- Job: the ground contact under each front leg of a winch cart.
- The leg is steel tube, 30 × 40 mm with a 1.5 mm wall and 3 mm corners. It leans 17 degrees and is cut level, which leaves a footprint of 31.4 × 40 mm. Its length can still be trimmed to suit the foot.
- The tube's end must be closed against mud.
- Worst load is about 770 N per foot, when the winch pulls on a snag. It may all land on one stone under the middle of the tube.
- The cart stands outdoors on concrete or planks, and nothing should stick out to trip on.
- 240 a year.

Concrete and planks don't need a wide pad, so the foot only has to close the leg and survive a stone. I cut it by laser from S235 plate, which welds to the leg, at 33 × 40 mm. That leaves a ledge of under 1 mm at front and back and sits flush at the sides. The 3 mm corners follow the tube's.

The thickness comes from the stone. The leg's thin walls carry the plate's edges but hardly clamp them, so across the 28 mm between them 770 N in the middle gives about 770 × 28 / 4 = 5.4 N m. On a 40 mm wide, 3 mm plate that is 90 MPa, well below the 235 MPa yield. A 1.5 mm plate would reach 360 MPa and bend for good.

The pressure under the whole foot is about 0.6 MPa, too much for soft soil; there the planks are needed.

CAD program (build123d, mm):

```python
"""Foot."""

import math
from build123d import *

UP = (0, 0, 1)
PITCH = {2: 0.4, 2.5: 0.45, 3: 0.5, 4: 0.7, 5: 0.8, 6: 1, 8: 1.25, 10: 1.5, 12: 1.75, 16: 1, 18: 1.5, 20: 1}


def tan(angle):
    return math.tan(math.radians(angle))


TUBE_WIDE = 40
TUBE_CORNER = 3
FOOT_LENGTH, FOOT_THICK = 33, 3


def facing(at, way, x=None):
    """A place whose Z points along way."""
    return Location(Plane(origin=at, z_dir=way, x_dir=x))


def half_section(*points):
    """The (radius, height) outline of a round piece."""
    with BuildSketch(Plane.XZ) as section:
        Polygon(*points, align=None)
    return section.sketch


def drill(holes):
    """Cuts the holes; a blind thread has three more pitches of core hole and the drill's point under it."""
    for hole in holes:
        r, end = hole.d / 2, hole.depth
        mouth = [(hole.sink / 2, 0), (r, hole.sink / 2 - r)] if hole.sink else [(r, 0)]
        floor = [(0, end)]
        if hole.blind:
            core, deep = r - PITCH[hole.d] / 2, end + 3 * PITCH[hole.d]
            floor = [(core, end), (core, deep), (0, deep + core / tan(59))]
        section = facing(hole.at, hole.along) * half_section((0, 0), *mouth, (r, end), *floor)
        revolve(section, Axis(hole.at, hole.along), mode=Mode.SUBTRACT)


def plate(outline, thick, holes=()):
    with BuildPart() as part:
        extrude(outline, thick, dir=UP)
        drill(holes)
    return part.part


with BuildSketch() as outline:
    RectangleRounded(FOOT_LENGTH, TUBE_WIDE, TUBE_CORNER)

result = plate(outline.sketch, FOOT_THICK)
```
